Design the lid of a plasma vacuum chamber. It is lifted straight up, 40 a year. Datum: centre of the base's top face, x across, y along.

- Seal cord centre line 370 x 610 mm, conductive gasket 390 x 630 mm, both in the base.
- Electrode and rails inside: 310 x 561 mm, 36 mm high.
- A 338 x 578 x 4 mm gas shower plate, underside at 60 mm, takes M4 screws at x ±160, y 0 and ±260. Gas must spread above it.
- Gas fitting: G1/8, top centre.
- Lifting beams rest on the top at 90 mm, with M8 screws at x ±120, y ±305.
- Window: 46 mm glass on the front face at x -110, height 42 mm, sealed by a 34 x 2.5 mm O-ring. Its ring has three M4 screws on a 58 mm circle.
- An M5 earth screw on top.
- Full vacuum inside, argon or oxygen plasma, leak tight.
- At most 35 kg.

Vacuum tightness decides the material: a wrought 6061-T6 block, because cast metal has pores. It is hollowed out by milling and left bare, since a coating would gas out and insulate the RF gasket.

The block is 400 x 640 x 90 mm with 30 mm walls, which puts the seal line in the middle of the rim. The rim is faced last. Inside are 340 x 580 mm, with 20 mm corners for a stout cutter.

The ceiling is at 64 mm, so the shower plate lies against it with its underside at 60. A 3 mm pocket above it spreads the gas and leaves a ledge for the M4 screws. The roof is then 23 mm at its thinnest. Under 0.1 MPa it sees about 12 MPa and bends 0.15 mm.

The M8 lifting threads stand over the solid end walls, so their deep holes stay away from the vacuum. The window has a 30 mm bore and an O-ring groove in the outer face. The lid weighs about 27 kg.

CAD program (build123d, mm):

```python
"""Chamber lid."""

import math
from itertools import product as every
from build123d import *

X, Y, Z, ORIGIN = Vector(1, 0, 0), Vector(0, 1, 0), Vector(0, 0, 1), (0, 0, 0)
CUT = Mode.SUBTRACT


def pair(half, about=0):
    """The two values that lie half to either side of about."""
    return (about - half, about + half)


def row(count, pitch, about=0):
    return tuple(about + (k - (count - 1) / 2) * pitch for k in range(count))


def grid(xs, ys, zs):
    """Every point with one of these x, y and z."""
    return list(every(*(v if isinstance(v, (tuple, list)) else (v,) for v in (xs, ys, zs))))


def polar(radius, angle):
    return (radius * math.cos(math.radians(angle)), radius * math.sin(math.radians(angle)))


def bolt_circle(d, count, z, start=45):
    return [(*polar(d / 2, start + 360 * k / count), z) for k in range(count)]


PITCH = {3: 0.5, 4: 0.7, 5: 0.8, 6: 1, 8: 1.25, 10: 1.5, 12: 1.75, 16: 2}
CHAMBER_HALF, CHAMBER_WALL, CHAMBER_R, CHAMBER_H = (200, 320), 30, 20, 60
LID_H = 90
GAS_THREAD = (9.73, 0.907)  # G1/8, ISO 228
FACE_GROOVE = (3.4, 1.9)
VIEWPORT_RING = 34
SHOWER_T = 4
PLENUM_DEPTH = 3
SHOWER_SCREWS = (pair(160), row(3, 260))
VIEWPORT_X = -110
VIEWPORT_Z = 42
VIEWPORT_D = 30
VIEWPORT_BOLTS = 58
GUIDE_X = 120
BEAM_SCREW_Y = 305
LID_EARTH = (30, 230)


def facing(at=ORIGIN, z=Z, x=None):
    """The place at a point, with its z axis and, if it matters, its x axis."""
    return Plane(at, x_dir=x or (Y if abs(z.X) > 0.9 else X), z_dir=z).location


def plate(xs, ys, zs, r=0, mode=Mode.ADD):
    """A rectangle between these limits, with corners of radius r, extruded along z."""
    with BuildSketch(Plane.XY.offset(min(zs))) as outline:
        with Locations((sum(xs) / 2, sum(ys) / 2)):
            Rectangle(abs(xs[1] - xs[0]), abs(ys[1] - ys[0]))
        if r:
            fillet(outline.vertices(), r)
    extrude(outline.sketch, abs(zs[1] - zs[0]), dir=Z, mode=mode)


def sketch_of(corners, plane):
    """An outline of corners (u, v) or (u, v, radius)."""
    with BuildSketch(plane) as outline:
        Polygon(*[corner[:2] for corner in corners], align=None)
        for u, v, r in (corner for corner in corners if len(corner) == 3):
            fillet(outline.vertices().sort_by_distance((u, v, 0))[0], r)
    return outline.sketch


def turned(profile, place=Location(), mode=Mode.ADD):
    """An outline of (radius, z), revolved about the z axis of a place."""
    revolve(sketch_of(profile, Plane(place * Plane.XZ.location)), Axis.Z.located(place), mode=mode)


def rod(d, length, starts=(ORIGIN,), way=Z, mode=Mode.ADD):
    with Locations(*[facing(start, way) for start in starts]):
        Cylinder(d / 2, length, align=(Align.CENTER, Align.CENTER, Align.MIN), mode=mode)


def drill(d, depth, mouths=(ORIGIN,), way=-Z):
    rod(d, depth, mouths, way, CUT)


def tap(m, depth, mouths, way=-Z):
    """Threads of this depth, in a hole that is already drilled."""
    drill(m, depth, mouths, way)


def tap_blind(m, depth, mouths, way=-Z, pitch=None, spare=3):
    """Threads with the core hole drilled so many spare pitches deeper."""
    pitch = pitch or PITCH[m]
    drill(round(m - pitch + 0.01, 1), depth + spare * pitch, mouths, way)
    drill(m, depth, mouths, way)


def placed(place, points):
    return [(place * Location(point)).position for point in points]


def chamber_outline(inset, zs, r, mode=Mode.ADD):
    plate(pair(CHAMBER_HALF[0] - inset), pair(CHAMBER_HALF[1] - inset), zs, r, mode)


def face_groove(bore, mouths, way=-Z):
    width, depth = FACE_GROOVE
    for mouth in mouths:
        turned([(bore / 2, 0), (bore / 2 + width, 0), (bore / 2 + width, depth), (bore / 2, depth)], facing(mouth, way), CUT)


VIEWPORT = facing((VIEWPORT_X, -CHAMBER_HALF[1], VIEWPORT_Z), -Y)

ceiling = CHAMBER_H + SHOWER_T
with BuildPart() as lid:
    chamber_outline(0, (0, LID_H), CHAMBER_R)
    chamber_outline(CHAMBER_WALL, (0, ceiling), CHAMBER_R, CUT)
    chamber_outline(CHAMBER_WALL + 20, (ceiling, ceiling + PLENUM_DEPTH), CHAMBER_R, CUT)  # gas plenum
    drill(8.8, LID_H - ceiling, [(0, 0, LID_H)])
    tap(GAS_THREAD[0], 10, [(0, 0, LID_H)])  # gas inlet
    tap_blind(4, 10, grid(*SHOWER_SCREWS, ceiling), Z)
    tap_blind(8, 20, grid(pair(GUIDE_X), pair(BEAM_SCREW_Y), LID_H))  # for the beams, or for lifting eyes
    tap_blind(5, 10, [(*LID_EARTH, LID_H)])
    drill(VIEWPORT_D, CHAMBER_WALL, [VIEWPORT.position], Y)
    face_groove(VIEWPORT_RING, [VIEWPORT.position], Y)
    tap_blind(4, 10, placed(VIEWPORT, bolt_circle(VIEWPORT_BOLTS, 3, 0, 90)), Y)

result = lid.part
```
